The power bay at the tail of a rescue robot is closed by a flat, clear cover on a foam seal, and the 4 mm aluminium tail wall is too thin to hold the cover's rear screws. This part gives them a hold and widens the sealing face: four M4 screws stand 6 mm behind the wall's outer face, 50 and 150 mm either side of the centreline, the hull is 370 mm wide, and the top must lie flush with its rim. Up to 15 mm of room is free behind the wall; the load is only the squeeze of the foam and a leaning hand, in rain and hose water, and 12 robots are built a year.

With so little load, thread depth and a flat sealing face settle the shape. I saw a 12 × 8 mm bar of 6061 to 370 mm, the full width of the hull, and weld it outside the tail wall, flush with the rim. Together with the 4 mm wall it gives the foam a seat 16 mm wide.

The screws fall in the middle of the 12 mm width, 6 mm from each edge. The 8 mm height gives the M4 threads two diameters of length. They are tapped through after welding, so that weld distortion of the long thin bar does not shift the row.

The part in build123d (millimetres):

```python
"""Tail ledge. The tail wall's outer face is at x = -675 and the bar lies behind it, toward -x; y = 0 is the centreline, z = 0 the bar's underside and z = 8 the hull's rim."""

import math
from build123d import *

def grid(us, vs):
    return [(u, v) for u in us for v in vs]


CLEARANCE = {3: 3.4, 4: 4.5, 5: 5.5, 6: 6.6, 8: 9, 10: 11, 12: 13.5}
HULL_Y = 185
TAIL_X = -675
BAR_T = 8
GUARD_X = (-687, -468)
GUARD_REAR_SCREWS, GUARD_FRONT_SCREWS = (grid([x], (-150, -50, 50, 150)) for x in (GUARD_X[0] + 6, GUARD_X[1] - 7))
WAYS = {"+X": (1, 0, 0), "-X": (-1, 0, 0), "+Y": (0, 1, 0), "-Y": (0, -1, 0), "+Z": (0, 0, 1), "-Z": (0, 0, -1)}


def spot(point, level, axis):
    u, v = point
    return {"X": (level, u, v), "Y": (u, level, v), "Z": (u, v, level)}[axis[-1]]


def facing(way, at=(0, 0, 0), x=None):
    """A place at a point, with its z axis along the way."""
    x = x or ("+Y" if way[-1] == "X" else "+X")
    return Plane(at, x_dir=WAYS.get(x, x), z_dir=WAYS.get(way, way)).location


def outline(*points):
    """A polygon; a third number rounds that corner."""
    with BuildSketch(mode=Mode.PRIVATE) as sketch:
        flat = [p[:2] for p in points]
        Polygon(*(flat if turning(flat) > 0 else flat[::-1]), align=None)
        for u, v, radius in (p for p in points if len(p) == 3 and p[2]):
            fillet(sketch.vertices().sort_by_distance((u, v, 0))[0], radius)
    return sketch.sketch


def turning(points):
    return sum(a[0] * b[1] - a[1] * b[0] for a, b in zip(points, [*points[1:], points[0]]))


def rect(u0, u1, v0, v1, r=0):
    return outline((u0, v0, r), (u1, v0, r), (u1, v1, r), (u0, v1, r))


def pad(sketch, start, end, axis="Z", mode=Mode.ADD):
    plane = {"X": Plane.YZ.offset(start), "Y": Plane.XZ.offset(-start), "Z": Plane.XY.offset(start)}[axis]
    extrude(plane * sketch, amount=end - start, dir=WAYS["+" + axis], mode=mode)


def spun(profile, edge=0):
    """The solid of a (diameter, z) profile about z, its square outside corners chamfered."""
    points = [Vector(d / 2, z) for d, z in profile]
    sense, broken = math.copysign(1, turning(profile)), []
    for before, here, after in zip([points[-1], *points], points, [*points[1:], points[0]]):
        a, b = here - before, after - here
        square = a.normalized().cross(b.normalized()).Z * sense > 0.99
        if edge and here.X and square and min(a.length, b.length) > 2.4 * edge:
            broken += [here - a.normalized() * edge, here + b.normalized() * edge]
        else:
            broken.append(here)
    return revolve(Plane.XZ * outline(*((p.X, p.Y) for p in broken)), Axis.Z, mode=Mode.PRIVATE)


def steps(start, *sizes):
    """Profile points from a z and (diameter, z at which it ends) in turn."""
    starts = [start, *(z for _, z in sizes)]
    return [point for (d, end), begin in zip(sizes, starts) for point in ((d, begin), (d, end))]


def sink(points, profile, level, way):
    """Holes of a (diameter, depth) profile into the face at that level, which looks that way."""
    tool = spun([(0, 0), *((d, -deep) for d, deep in profile), (0, -profile[-1][1])])
    if points:
        add([facing(way, spot(p, level, way)) * tool for p in points], mode=Mode.SUBTRACT)


def drill(points, d, deep, level, way="+Z"):
    sink(points, steps(0, (d, deep)), level, way)


def tap(points, m, deep, level, way="+Z"):
    drill(points, m, deep, level, way)


def countersink(points, m, deep, level, way="+Z"):
    sink(points, [(2.24 * m, 0), (CLEARANCE[m], (2.24 * m - CLEARANCE[m]) / 2), (CLEARANCE[m], deep)], level, way)


sketch = rect(GUARD_X[0], TAIL_X, -HULL_Y, HULL_Y)
t = BAR_T
holes = ()
tapped = [(GUARD_REAR_SCREWS, 4)]
sunk = ()

with BuildPart() as piece:
    pad(sketch, 0, t)
    for points, d in holes:
        drill(points, d, t, t)
    for points, m in tapped:
        tap(points, m, t, t)
    for points, m in sunk:
        countersink(points, m, t, t)

result = piece.part
```
